A sprung plate holds a syringe down in its holder, and this piece, turned by a knob, lowers the plate onto barrels of 16 to 33 mm and lets it swing aside for loading. The plate is 1.5 mm thick with a 5.7 mm hole; under it go a 10 x 4.3 x 1 mm washer and an M4 nut 2 mm high, locked so that the plate still swings, and above it a press-on knob with a bore of 5 mm, 7.5 mm deep. Measured from the holder's top face, an M4 x 0.7 thread goes 12 mm down with free bore below it to 36.5 mm, and the plate's upper side stands 30.6 mm up on the largest barrel and about 11 mm on the smallest; the barrel pushes the plate up with 50 N, 30 mm from this piece's axis, the knob takes up to 0.3 N m, ethanol is wiped over it, and 500 a year are wanted.

Bending decides the material. The plate's 50 N at 30 mm gives 1500 N mm, and the M4 thread's 3.14 mm core below the nut has a section modulus of 3.04 mm³, so it sees 490 MPa. Ordinary 303 bar would bend. Aged 17-4PH holds, and it also stands ethanol.

The plate swings on a 5.5 mm shoulder 1.65 mm long. Washer and nut lock against the shoulder's end, which leaves the plate 0.15 mm of play. A 10 mm collar above and the equal washer below take the plate's tipping. The thread ends in a 1 mm relief that lies inside the washer, so the nut tightens on full thread.

The shank reaches 38 mm below the collar. On the largest barrel 7.4 mm of it is still in the holder's thread, and on the smallest its end is about 27 mm down, within the free bore. All of it is turned from bar, and a knurled 5.04 mm end presses into the knob.

CAD program (build123d, mm):

```python
"""Clamp screw; z runs up from the collar's underside, which lies on the plate's upper side, not from the holder's top face."""

from build123d import *

SPIGOT_L = 7  # knurled end in the knob
POST_D = 4
POST_L = 38
COLLAR_D, COLLAR_T = 10, 1.2
PIVOT_D, PIVOT_L, POST_RELIEF_D, POST_RELIEF_L = 5.5, 1.65, 3.1, 1  # the plate swings on a shoulder, against which a nut locks a washer
CLAMP_KNOB = dict(head=16, hub=10.5, neck=4, height=10, edge=2, bore=5, ribs=36)


def steps(*corners):
    """Half the section of a turned piece, from (diameter, z) corners."""
    with BuildSketch(Plane.XZ) as section:
        Polygon(*[(d / 2, z) for d, z in corners], align=None)
    return section.sketch


def spigot(knob, low):
    """The knurled end that is pressed into a knob."""
    d = knob["bore"] + 0.04
    return [(d, low), (d, low + SPIGOT_L - 0.5), (d - 1, low + SPIGOT_L)]


POST_RELIEF = (-PIVOT_L - POST_RELIEF_L, -PIVOT_L)
POST_PROFILE = [(3, -POST_L), (POST_D, 0.5 - POST_L), (POST_D, POST_RELIEF[0]), (POST_RELIEF_D, POST_RELIEF[0]), (POST_RELIEF_D, -PIVOT_L),
                (PIVOT_D, -PIVOT_L), (PIVOT_D, 0), (COLLAR_D, 0), (COLLAR_D, COLLAR_T), *spigot(CLAMP_KNOB, COLLAR_T)]
profile = POST_PROFILE

with BuildPart() as piece:
    revolve(steps((0, profile[0][1]), *profile, (0, profile[-1][1])), Axis.Z)

result = piece.part
```
